A rod is needed between a servo and the elevator's lever on a survey drone, 3,000 a year, exposed to dew and dust.

Origin: the hole in the servo's arm, in the middle of the arm's thickness. The hole is 1.6 mm and the arm 2 mm thick. A crimp sleeve 2.5 mm long secures the rod on the arm's inner side, with 0.2 mm of play. At the other end the rod is clamped in a stopper, 6 mm across, made for 1.5 mm wire. Its centre is 123 mm aft and 18 mm outboard, at the same height. Trimming needs some spare length there.

A cover surrounds the arm and ends 22 mm aft. The rod travels 9 mm each way. About 114 mm aft, the rudder at full swing reaches 3.4 mm outboard of the origin.

The servo can push with 21 N when it stalls at the end of its travel.

Arm and stopper both call for 1.5 mm wire. I bend it from stainless 301 spring wire, which resists dew and springs back after a knock.

The front end turns square through the arm. It reaches 4 mm inward from the arm's middle, enough for half the arm, the play and the 2.5 mm sleeve. Outside, the wire runs 4 mm from the arm's middle.

Carried straight back, its inner side would lie at 3.25 mm, and the rudder would touch it. So it steps out by a further 14 mm, at 15°, to the stopper's 18 mm. The step starts 50 mm aft and stays behind the cover even when the rod is 9 mm forward.

The total length is 132 mm, which leaves 6 mm behind the stopper for trimming. Bends have a 3 mm radius.

A straight wire of this length would buckle at about 31 N. Against 21 N that leaves little margin, so the push at stall is to be tested.

The part in build123d (millimetres):

```python
"""Elevator pushrod."""

import math
from build123d import *

ELEVATOR_JOGGLE = 14
WIRE = 1.5
WIRE_BEND = 3
ROD_SET = 4
ROD_TIP = 4
ELEVATOR_ROD_LENGTH = 132
JOGGLE_START, JOGGLE_ANGLE = 50, 15
length = ELEVATOR_ROD_LENGTH
joggle = ELEVATOR_JOGGLE

corners = [(0, 0, -ROD_TIP), (0, 0, ROD_SET)]
if joggle:
    corners += [(JOGGLE_START, 0, ROD_SET), (JOGGLE_START + joggle / math.tan(math.radians(JOGGLE_ANGLE)), 0, ROD_SET + joggle)]
with BuildPart() as wire:
    with BuildLine():
        FilletPolyline(*corners, (length, 0, ROD_SET + joggle), radius=WIRE_BEND)
    with BuildSketch(Plane.XY.offset(-ROD_TIP)):
        Circle(WIRE / 2)
    sweep()

result = wire.part
```
